Bonds a busway's earth bar to its housing at each end, and stops a joint that meets the section upside down.

Datum: y outward from the housing's end, z from mid-height, x from the centre.

- Earth bar: 55 x 3, top face at z 34, flat from y 34, with M6 nuts at x 0, y 41 and 57. It leaves the housing with its top face at z 13.5, and climbs from y 3. Height and bends scatter.
- Housing: M6 threads at x ±44, z 25, behind a guard plate whose face is at y 3.
- The guard bends outward above: underside z 38 at y 6, 44 from y 29.
- Section at least 135 mm² up to the first nut, for 18 kA during 1 s.
- An inverted joint brings a 9 mm insulator over the earth bar, 33 from the housing when home. It must stop over 35 short of home, against 500 N.
- Contact plates reach in to y 90.
- 4,000 a year.

One piece can do both jobs: laser-cut from 2 mm half-hard copper, bent twice, drilled and tinned.

The upright is 104 wide, with 7 mm holes for the two housing screws, which allow for scatter in the bar's height. The tongue tapers to the bar's 55. At the first nut it is still about 75 wide, so less its 6.6 slot it keeps at least 135 mm². The slots are 9 long, along the bar, and take up scatter in the bends. 18 kA through 135 mm² is 133 A/mm², too much for aluminium.

The tongue's end turns up as a lug with its face at y 72. The insulator stops there, 39 short of home, and the lug stays 18 clear of the contact plates. It rises to z 43, 1 mm under the guard, so nothing 9 thick slips past. With 500 N on its top edge, 8 mm above the tongue's middle, it bends to 500 x 8 / 36.7 = 109 MPa, within half-hard copper's yield.

The model, in FreeCAD:

```python
"""Earth link. The upright lies under both screws of the upper end plate, which is the brief's guard, the tongue on the earth bar, and its end turns up as the key lug. Origin and axes are the brief's datum."""

import FreeCAD as App
import Part
from FreeCAD import Vector

HOUSING_W = 111
WEB_T = 3
LIVE_COUNT = 4  # three phases and a full neutral
BAR_W = 55
BAR_T = 5
EARTH_T = 3  # 60% of a phase's section, and still half of it, 137 mm2, at a link nut's hole
FAN_PITCH = 16  # of the tips' undersides
TURN_T = 0.125  # a turn of class B polyester film, or a half-lapped pass of tape
FILM_TURNS = 4  # of a live bar's sleeve
EDGE_ROOM = 1.5  # between the insulated bars and each web
PLATE_T = 3
PLATE_GAP = 88  # clear height, which centres the joint pack
PLATE_THROAT = 31  # between the legs of the upper and the lower plate
PLATE_ROWS = 50  # between the rows of housing screws above and below mid-height
LINK_T = 2
LINK_L = 72  # the key lug's face, beyond the housing's end
LINK_EDGE = 8  # from a screw to the upright's end
LINK_SHOULDER, LINK_WAIST = 12, 62  # beyond the housing's end: between them the tongue tapers to the bar's width
LINK_BEND_R = 2
LINK_CORNER_R = 3
LINK_HOLE = 7  # ISO 273 coarse, for the scatter in the earth bar's height
LINK_BOLTS_AT = (41, 57)  # beyond the housing's end, in line, so that no section of the earth bar has two holes
LINK_SLOT = 9  # takes up the scatter of the bends in link and bar
LUG_GAP = 1  # under the upper end plate
LUG_CORNER_R = 1
SCREW_HOLE = 6.6  # ISO 273
FILM_T = FILM_TURNS * TURN_T
STACK_PITCH = BAR_T + 2 * FILM_T
STACK_H = LIVE_COUNT * STACK_PITCH + EARTH_T
LIVE_ZS = [(k + 0.5) * STACK_PITCH - STACK_H / 2 for k in range(LIVE_COUNT)]
FAN_Z = LIVE_ZS[2]
FAN_TOP = FAN_Z + 2 * FAN_PITCH - BAR_T / 2 + EARTH_T
ROOM_W = BAR_W + 2 * (FILM_T + EDGE_ROOM)
WEB_FACE = ROOM_W / 2 + WEB_T
BLOCK_W = HOUSING_W / 2 - WEB_FACE
BLOCK_SPAN = HOUSING_W - BLOCK_W
LINK_SPAN = BLOCK_SPAN + 2 * LINK_EDGE
LUG_TOP = PLATE_GAP / 2 - LUG_GAP


def prism(points, direction):
    return Part.Face(Part.makePolygon(points + points[:1])).extrude(direction)


def slot(y):
    r = SCREW_HOLE / 2
    low, high = y - LINK_SLOT / 2 + r, y + LINK_SLOT / 2 - r
    outline = [
        Part.LineSegment(Vector(r, low, 0), Vector(r, high, 0)),
        Part.Arc(Vector(r, high, 0), Vector(0, high + r, 0), Vector(-r, high, 0)),
        Part.LineSegment(Vector(-r, high, 0), Vector(-r, low, 0)),
        Part.Arc(Vector(-r, low, 0), Vector(0, low - r, 0), Vector(r, low, 0)),
    ]
    return Part.Face(Part.Wire([g.toShape() for g in outline])).extrude(Vector(0, 0, LUG_TOP))


def round_corners(shape, z, radius):
    """Round the sheet's corners at the height z."""
    edges = [e for e in shape.Edges if abs(e.CenterOfMass.z - z) < 1e-4 and e.Length < 2 * LINK_T]
    return shape.makeFillet(radius, edges)


# middle of the sheet
foot, upright, tongue, lug = PLATE_THROAT / 2, PLATE_T + LINK_T / 2, FAN_TOP + LINK_T / 2, LINK_L - LINK_T / 2
t = LINK_T / 2
section = [
    (upright - t, foot),
    (upright - t, tongue + t),
    (lug - t, tongue + t),
    (lug - t, LUG_TOP),
    (lug + t, LUG_TOP),
    (lug + t, tongue - t),
    (upright + t, tongue - t),
    (upright + t, foot),
]
link = prism([Vector(-LINK_SPAN / 2, y, z) for y, z in section], Vector(LINK_SPAN, 0, 0))

# bends, inside and outside
for radius, corners in (
    (LINK_BEND_R, (section[2], section[6])),
    (LINK_BEND_R + LINK_T, (section[1], section[5])),
):
    edges = [e for e in link.Edges if any((e.CenterOfMass - Vector(0, y, z)).Length < 1e-4 for y, z in corners)]
    link = link.makeFillet(radius, edges)
link = round_corners(link, foot, LINK_CORNER_R)

half = [(LINK_SPAN / 2, 0), (LINK_SPAN / 2, LINK_SHOULDER), (BAR_W / 2, LINK_WAIST), (BAR_W / 2, LINK_L)]
outline = half + [(-x, y) for x, y in reversed(half)]
plan = prism([Vector(x, y, 0) for x, y in outline], Vector(0, 0, LUG_TOP))
edges = [e for e in plan.Edges if any(abs(e.CenterOfMass.y - y) < 1e-4 for y in (LINK_SHOULDER, LINK_WAIST))]
plan = plan.makeFillet(LINK_CORNER_R, edges)

link = link.common(plan).removeSplitter()
link = round_corners(link, LUG_TOP, LUG_CORNER_R)

for y in LINK_BOLTS_AT:
    link = link.cut(slot(y))
for x in (-BLOCK_SPAN / 2, BLOCK_SPAN / 2):
    link = link.cut(Part.makeCylinder(LINK_HOLE / 2, LINK_L, Vector(x, 0, PLATE_ROWS / 2), Vector(0, 1, 0)))

result = link
Part.show(result)
```
